Eight motor speed controllers, each 32 x 6 x 17 mm, give off about 30 W together inside a sealed hull, and that heat must reach the rear cap, which sea water cools. The same piece carries a tray of 2 kg, centred 150 mm ahead of the cap. Taking the hull's axis and the cap's inner face as datum, the cap has two M4 threads at y = ±33.5, z = 2.5. Its 10 mm ports lie close by at (±37.2, −11.7), (±33, 20.7) and (±16.9, 9.8). The hull's bore is 90 mm for the first 26.5 mm, then 103 mm. The tray's top is at z = 7, with M3 screws from below at 78.5 mm and a cradle's 2.9 mm tapping screws from above at 54 mm, all at y = ±43.5. A circuit board begins at 88.5 mm. 200 a year.

Heat and weight take the same way to the cap, so one solid block of 6061 aluminium does both, milled from above and below.

Two legs, 17 mm square and 29 mm long, fit between the ports and inside the 90 mm bore. Less their screw holes they offer 546 mm² to the heat: 0.029 / (167 × 0.000546) = 0.32 K/W, about 10 K at 30 W. The tray's 2.9 N·m pulls on two M4 screws, 7.5 mm above the legs' lower edge, with about 200 N each.

Ahead of the legs a 5 mm floor lies on the tray. It widens to 95 mm once past the narrow bore, to reach the screws at y = ±43.5.

The controllers stand on edge in slots 6.2 mm wide at 9 mm pitch, so each has metal on both faces. The comb is 32 mm long, like the controllers, and ends at 84.5 mm, clear of the board.

CAD program (CadQuery, mm):

```python
"""Controller rack. A comb that holds the eight speed controllers on edge. Its two legs, bedded in paste, carry the tray and lead the heat to the rear cap: 0.9 K/W to the water.
X runs forward, and the cap's inner face lies at x = -122.5. Z is 0 on the tray's top, 7 above the hull's axis; TRAY_TOP and the heights in RACK_LEG and RACK_SCREW count from that axis."""

import cadquery as cq

SIDES = (1, -1)
CLEAR = {2: 2.4, 2.5: 2.9, 3: 3.4, 4: 4.5, 8: 8.5}
HULL_D = 110
TUBE_X = (-122.5, 174.5)
CAP_T = (12, 12)  # flange, end wall
TRAY_TOP = 7
TRAY_SCREW = (-44, 43.5)
BATTERY = (-76, 136, 76, 39)  # from, to, width, height: 18650 cells, 4 x 2 x 3, with sleeve, strips and protection board
BATTERY_PLAY = 0.5  # at each side and end
CRADLE = (20, 5, 50.9)  # length, end wall, radius
CRADLE_SCREW = (13, 43.5)
RACK = (-70, 32, 78, 18, 5)  # the comb: aft end, length, width, height, floor
ESC = (32, 6, 17)
RACK_EAR = (-78, 47.5)  # where it begins, half width
RACK_LEG = (25, 42, -5, 29)  # inner and outer face, underside, length
RACK_CORNER = 6.5  # radius between a leg and the floor
RACK_RELIEF = RACK_LEG[0] - 1  # half width: under the floor those corners are cut back square, so that they end in no feather edge
RACK_SCREW = (33.5, 2.5)
RACK_SLOT = ESC[1] + 0.2
ESC_Y = [9 * (k - 3.5) for k in range(8)]


def both_y(half):
    return half + [(x, -y) for x, y in reversed(half)]


def block(x0, x1, y0, y1, z0, z1):
    return cq.Workplane("XY", origin=(x0, y0, z0)).box(x1 - x0, y1 - y0, z1 - z0, centered=False)


CAP_X = (TUBE_X[0] - CAP_T[0], TUBE_X[0] - CAP_T[0] + CAP_T[1])  # outer and inner face
CRADLE_X = (BATTERY[0] - BATTERY_PLAY - CRADLE[1], BATTERY[1] + BATTERY_PLAY + CRADLE[1])
CRADLE_HOLES = [(x + way * CRADLE_SCREW[0], sy * CRADLE_SCREW[1]) for x, way in zip(CRADLE_X, SIDES) for sy in SIDES]
TRAY_HOLES = [(TRAY_SCREW[0], sy * TRAY_SCREW[1]) for sy in SIDES]
RACK_HOLES = [(sy * RACK_SCREW[0], RACK_SCREW[1]) for sy in SIDES]
RACK_HEEL = CAP_X[1] + RACK_LEG[3]  # the legs' forward face

x0, length, width, height, floor = RACK
under = RACK_LEG[2] - TRAY_TOP
inner, outer, _, _ = RACK_LEG
ear, half = RACK_EAR

rack = (
    cq.Workplane("XY", origin=(0, 0, under))
    .polyline(both_y([(RACK_HEEL, inner), (CAP_X[1], inner), (CAP_X[1], outer), (ear - 7, outer), (ear, half), (x0 + length, half)]))
    .close()
    .extrude(floor - under)
)
for x, radius in ((RACK_HEEL, RACK_CORNER), (ear - 7, 8), (ear, 3)):
    rack = rack.edges("|Z").filter(lambda e: abs(e.Center().x - x) < 0.01).fillet(radius)

rack = (
    rack.cut(block(RACK_HEEL, 0, -HULL_D / 2, HULL_D / 2, under, 0))
    .cut(block(RACK_HEEL - RACK_CORNER, RACK_HEEL, -RACK_RELIEF, RACK_RELIEF, under, 0))
    .union(block(x0, x0 + length, -width / 2, width / 2, 0, height))
)
for y in ESC_Y:
    rack = rack.cut(block(x0, x0 + length, y - RACK_SLOT / 2, y + RACK_SLOT / 2, floor, height))

floor_top = cq.Workplane("XY", origin=(0, 0, floor))
heel = cq.Workplane("YZ", origin=(RACK_HEEL, 0, -TRAY_TOP))
rack = rack.copyWorkplane(floor_top).pushPoints(CRADLE_HOLES[:2]).hole(CLEAR[3])
rack = rack.copyWorkplane(floor_top).pushPoints(TRAY_HOLES).hole(3)  # M3
rack = rack.copyWorkplane(heel).pushPoints(RACK_HOLES).hole(CLEAR[4], RACK_LEG[3])

result = rack
```
